Under the deck of a robot carriage, a pinion runs along a fixed rack. Fingers and dropped parts must be kept from the mesh, ahead of the pinion and behind it.

All sizes from the pinion's axis at the deck's underside: x along the track, y away from the rack, z up.

- Pinion: 64 mm over its teeth, z = −58 to −34; its end screw's head, 13 mm wide, reaches z = −65.6.
- Rack: tooth tips at y = −28, back at y = −52, same height.
- Behind the rack, a rail cover's wall stands at y = −59 and reaches up to z = −6.
- Below, fixed switch flags reach z = −78.6 between y = −28 and 23; the guard travels over them.
- A cable tray's wall stands at y = 35 and reaches up to z = −37.
- The deck has M6 threads at x = ±68, y = 2, and a 96 mm hole round the axis, through which the gearbox's nose, 80 mm wide, reaches down to z = −5.
- Oil, dust, 333 mm/s travel in both directions.
- One per carriage, 60 a year.

The danger lies where teeth run together, which is ahead of the pinion in one direction and behind it in the other. A single U of sheet is to cover both: two walls across the track, joined by a floor under the pinion.

Straight walls don't keep fingers out. They end at y = −25, before the rack's teeth, and over the rack a gap 34 mm high and 34 mm wide, up to the rail cover, leads past them to the mesh. So both walls and their flanges reach on to y = −52 above z = −31, which leaves 3 mm over the rack and 7 mm to the cover.

The side toward the tray needs closing too: between tray and deck there are 37 mm, enough for fingers to reach in, past the pinion to the mesh. There, the walls reach on to y = 45 above z = −33, and each ends in a flap, turned inward to meet the other within 2 mm. That takes two more bends, and leaves 4 mm over the tray and 3 mm to the gearbox's nose. The flanges stop at y = 40 and the flaps 5 mm under the deck, which keeps their bends apart.

I cut it by laser from 1.9 mm mild steel and make six bends. Two 24 mm flanges lie against the deck, with 7.5 mm holes that give the M6 screws some play.

The walls' outer faces are 108 mm apart, which leaves 20 mm on each side of the pinion and clears the deck's hole. Height is tight. The floor's upper face lies at z = −68.7, 3.1 mm under the screw head, and its lower face passes 8 mm over the flags. Down between rack and tray, the guard is 54 mm wide, from y = −25 to 29, so it runs 3 mm from the rack's teeth and 6 mm from the tray. Tumbling breaks its edges before the powder coat.

The part in FreeCAD (millimetres):

```python
"""Pinion guard. Hangs under the deck, before both sides of the mesh.

z = 0 is the deck's underside; y = 0 is the floor's middle, 2 mm farther from the rack than the pinion's axis.
"""

import math
import FreeCAD as App
import Part
from FreeCAD import Vector

SHEET = 1.9
CLEAR = {6: 6.6}
DECK = dict(top=350, t=25.4)
GUARD = dict(w=108, flange=24, bottom=254, length=54, screws=136, rack=(-54, -31), tray=(43, -33), joint=2)  # over rack and tray, the walls reach to that y above that z


def outline(points):
    """A face through corners (x, y, radius), rounded where the radius is not 0."""
    turns = []
    for k, (x, y, radius) in enumerate(points):
        here = Vector(x, y, 0)
        before = Vector(*points[k - 1][:2], 0)
        after = Vector(*points[(k + 1) % len(points)][:2], 0)
        if radius:
            a, b = (before - here).normalize(), (after - here).normalize()
            half_angle = a.getAngle(b) / 2
            run = radius / math.tan(half_angle)
            middle = here + (a + b).normalize() * (radius / math.sin(half_angle) - radius)
            turns.append((here + a * run, middle, here + b * run))
        else:
            turns.append((here, None, here))
    edges = []
    for (start, middle, stop), following in zip(turns, [*turns[1:], turns[0]]):
        if middle is not None:
            edges.append(Part.Arc(start, middle, stop).toShape())
        edges.append(Part.LineSegment(stop, following[0]).toShape())
    return Part.Face(Part.Wire(edges))


def folded(path, t):
    """The section of a bent sheet, which lies left of the path. Inside radii are one thickness, rounded up."""
    points, inside = [Vector(x, y, 0) for x, y in path], math.ceil(t)
    normals = [Vector(0, 0, 1).cross(b - a).normalize() for a, b in zip(points, points[1:])]
    near, far = [], []
    for k, p in enumerate(points):
        a, b = normals[max(k - 1, 0)], normals[min(k, len(normals) - 1)]
        q, turn = p + (a + b) * (t / (1 + a.dot(b))), a.cross(b).z
        radii = (0, 0) if abs(turn) < 1e-9 else (inside + t, inside) if turn > 0 else (inside, inside + t)
        near.append((p.x, p.y, radii[0]))
        far.append((q.x, q.y, radii[1]))
    return outline(near + far[::-1])


DECK_UNDER = DECK["top"] - DECK["t"]

half, tip, low = GUARD["w"] / 2, GUARD["w"] / 2 + GUARD["flange"], GUARD["bottom"] - DECK_UNDER
end, relief = GUARD["length"] / 2, SHEET + math.ceil(SHEET) + 1  # the relief keeps the flaps' bends clear of the flanges'
(rack_y, rack_z), (tray_y, tray_z) = GUARD["rack"], GUARD["tray"]

section = folded([(-tip, -SHEET), (-half, -SHEET), (-half, low), (half, low), (half, -SHEET), (tip, -SHEET)], SHEET)
section.Placement = App.Placement(Vector(0, tray_y - relief, 0), App.Rotation(Vector(1, 0, 0), 90))
guard = section.extrude(Vector(0, rack_y - (tray_y - relief), 0))

# room for rack and tray
rack_room = Part.makeBox(2 * tip, -end - (rack_y - 1), rack_z - (low - 1), Vector(-tip, rack_y - 1, low - 1))
tray_room = Part.makeBox(2 * tip, tray_y + 1 - end, tray_z - (low - 1), Vector(-tip, end, low - 1))
guard = guard.cut(rack_room).cut(tray_room)

flaps = []
for side in (-1, 1):  # the flaps that close the tray's side
    path = [(side * half, end), (side * half, tray_y), (side * GUARD["joint"] / 2, tray_y)]
    flap = folded(path[::side], SHEET).extrude(Vector(0, 0, -relief - tray_z))
    flaps.append(flap.translated(Vector(0, 0, tray_z)))
guard = guard.multiFuse(flaps).removeSplitter()

for x in (-GUARD["screws"] / 2, GUARD["screws"] / 2):
    guard = guard.cut(Part.makeCylinder((CLEAR[6] + 0.9) / 2, SHEET, Vector(x, 0, -SHEET)))

result = guard
Part.show(result)
```
